This cover closes a worm gearbox and carries an air actuator above it. Yearly need: 2,000, for damp plant rooms.

Positions are x, y from the upright spindle; heights are from the joint. The housing is 80 mm wide from y = -68 to -23, and 90 mm from there to y = 44. It has M6 threads at (±33, -62) and (±36.5, 35.5), and 4 mm dowels at (33.5, -21) and (-33.5, -24), standing 5.5 mm proud.

The worm wheel's 30 mm hub turns in the cover up to 8.5 mm, with an O-ring in a groove from 3.5 to 5.5 mm. A heave on the handwheel presses it sideways with about 6 kN. An 18 mm shaft goes on up to the actuator.

The actuator's face is at 55 mm, with M6 threads on a 50 mm circle at 45°. Its M6 × 20 bolts go in from below. It reacts with 45 Nm. A locking pin's guide, M10 × 1 and 10 mm long, screws in from above at (-32, -44.8).

Two faces 55 mm apart need joining, with spanner room between them. A solid block would leave none, so the cover is an 11 mm plate, a 35 mm column and a 70 mm square top, 11 mm thick. The 33 mm gap lets the M6 × 20 bolts in from the side. Four 6 mm ribs stiffen the column against knocks on the tall actuator, and pass between the bolts.

That shape is gravity die cast in A356, then bored and drilled, and painted against damp. The outer edges of the plate and the top have 1.5° of draft. The gap's flat faces and the ribs' sides have none, and steel slides would jam there, so sand cores must form the gap.

The hub's bore is 30 mm and 9 mm deep, with a cone at its mouth that leads the O-ring in. Cone, groove and the hub's chamfer leave about 4.5 mm of bearing length: 6,000 / (30 × 4.5) = 44 MPa, which the casting can take for a slow movement. Above it a 22 mm bore clears the shaft by 2 mm all round.

The plate's 11 mm also takes the guide's full 10 mm.

The model, in build123d:

```python
"""Gear cover."""

from collections import namedtuple
from math import atan, cos, degrees, hypot, radians, sin, tan
from build123d import *

Holes = namedtuple("Holes", "spots way d depth pitch run_out", defaults=[0, 2.5])  # like holes; with a pitch they are tapped, and drilled run_out pitches deeper
UP = (0, 0, 1)
DOWN = (0, 0, -1)
STANDING = (Align.CENTER, Align.CENTER, Align.MIN)
CUT = Mode.SUBTRACT


def polar(r, angle, *z):
    return (r * cos(radians(angle)), r * sin(radians(angle)), *z)


def circle_of(d, z, first=45):
    return [polar(d / 2, first + 90 * k, z) for k in range(4)]


GEAR_JOINT_Z = 245
ACTUATOR_Z = 300
TIGHT = 0.03
F05 = 50
CAST_DRAFT = 1.5
CAST_FILLET = 1.5
LEAD_IN, LEAD_SLOPE = 0.7, 30  # at each bore that an O-ring enters
WORM_MODULE = 2
WHEEL_TEETH = 28
WORM_D = 26
LEAD_ANGLE = degrees(atan(WORM_MODULE / WORM_D))
WHEEL_R = WORM_MODULE * WHEEL_TEETH / 2 / cos(radians(LEAD_ANGLE))
THROW = 3.8
OFF_CENTRE = 15
OFFSET = polar(THROW, -OFF_CENTRE)  # the worm turns in two eccentrics: its axis from theirs, in y and z
CLUTCH_Y = -WHEEL_R - WORM_D / 2 - OFFSET[0]
GEAR_X, GEAR_BACK, GEAR_STEP, WORM_BOX_X, GEAR_FRONT = 45, 44, -23, 40, -68
HUB_D = 30
COVER_BOLTS = [(-33, -62), (33, -62), (36.5, 35.5), (-36.5, 35.5)]
DOWELS = [(33.5, -21), (-33.5, -24)]
PLUNGER_X = -32
HOUSING_DOWELS = Holes([(*p, 0) for p in DOWELS], DOWN, 4 - TIGHT, 7.5)
COVER_T, COLUMN_D, PEDESTAL_W, PEDESTAL_T = 11, 35, 70, 11
PEDESTAL_TOP = ACTUATOR_Z - GEAR_JOINT_Z
PEDESTAL_RIB, RIB_FOOT, FRONT_RIB_FOOT = 6, 41, 48
COVER_HOLES = Holes([(*p, 0) for p in COVER_BOLTS], UP, 6.6, COVER_T)
COVER_DOWELS = Holes(HOUSING_DOWELS.spots, UP, 4.03, 7.5)
COVER_BORE = Holes([(0, 0, 0)], UP, HUB_D, 9)
COLUMN_BORE = Holes([(0, 0, PEDESTAL_TOP)], DOWN, 22, PEDESTAL_TOP)
PLUNGER_TAP = Holes([(PLUNGER_X, CLUTCH_Y, COVER_T)], DOWN, 10, COVER_T, 1)
PEDESTAL_HOLES = Holes(circle_of(F05, PEDESTAL_TOP), DOWN, 6.6, PEDESTAL_T)  # ISO 5211 F05


def outline(points):
    """A face through corners (u, v) or (u, v, radius)."""
    with BuildSketch() as face:
        Polygon(*[p[:2] for p in points], align=None)
        for u, v, radius in (p for p in points if len(p) == 3):
            fillet(face.vertices().sort_by_distance((u, v, 0))[0], radius)
    return face.sketch


def pull(start, end, draft=0, mode=Mode.ADD):
    """Extrudes the last sketch from one height to another, narrowing by the draft."""
    solid = extrude(amount=abs(end - start), taper=draft, mode=Mode.PRIVATE)
    add(Pos(0, 0, start) * (solid if end > start else solid.mirror(Plane.XY)), mode=mode)


def post(spots, d, start, end, draft=0, mode=Mode.ADD):
    with BuildSketch() as round_:
        with Locations(*[p[:2] for p in spots]):
            Circle(d / 2)
    add(round_.sketch.faces())
    pull(start, end, draft, mode)


def drill(*sets):
    for spots, way, d, depth, pitch, run_out in sets:
        with Locations(*[Plane(p, z_dir=way).location for p in spots]):
            Cylinder(d / 2, depth, align=STANDING, mode=CUT)
            if pitch:
                Cylinder((d - pitch) / 2, depth + run_out * pitch, align=STANDING, mode=CUT)


def lead_in(*sets):
    for holes in sets:
        with Locations(*[Plane(p, z_dir=holes.way).location for p in holes.spots]):
            Cone(holes.d / 2 + LEAD_IN, holes.d / 2, LEAD_IN / tan(radians(LEAD_SLOPE)), align=STANDING, mode=CUT)


def blend(piece, radius, where):
    """Rounds the edges that lie wholly where the test holds."""
    fillet([edge for edge in piece.edges() if all(where(edge @ t) for t in (0, 0.5, 1))], radius)


def near(a, b):
    return abs(a - b) < 0.01


def gear_plan():
    side = [(WORM_BOX_X, GEAR_FRONT, 4), (WORM_BOX_X, GEAR_STEP, 1), (GEAR_X, GEAR_STEP, 3), (GEAR_X, GEAR_BACK, 5)]
    return outline(side + [(-x, y, r) for x, y, r in side[::-1]])


def gear_cover_casting(stock=0):
    under = PEDESTAL_TOP - PEDESTAL_T
    with BuildPart() as cover:
        with BuildSketch():
            add(gear_plan())
        pull(COVER_T, -stock, CAST_DRAFT)
        post([(0, 0)], COLUMN_D, COVER_T, under)
        for plane, front in ((Plane.XZ, RIB_FOOT), (Plane.YZ, FRONT_RIB_FOOT)):
            with BuildSketch(plane):
                Polygon((-front, COVER_T), (RIB_FOOT, COVER_T), (PEDESTAL_W / 2 - 1.5, under), (1.5 - PEDESTAL_W / 2, under), align=None)
            extrude(amount=PEDESTAL_RIB / 2, both=True)
        blend(cover, 2, lambda p: near(hypot(p.X, p.Y), COLUMN_D / 2) and near(min(abs(p.X), abs(p.Y)), PEDESTAL_RIB / 2))
        fillet(cover.faces().filter_by(Plane.XY).sort_by(Axis.Z)[1].inner_wires()[0].edges(), CAST_FILLET)
        with BuildSketch():
            RectangleRounded(PEDESTAL_W, PEDESTAL_W, 9)
        pull(under, PEDESTAL_TOP + stock, CAST_DRAFT)
    return cover.part


with BuildPart() as cover:
    add(gear_cover_casting())
    drill(COVER_BORE, COLUMN_BORE, COVER_HOLES, COVER_DOWELS, PLUNGER_TAP, PEDESTAL_HOLES)
    lead_in(COVER_BORE)

result = cover.part
```
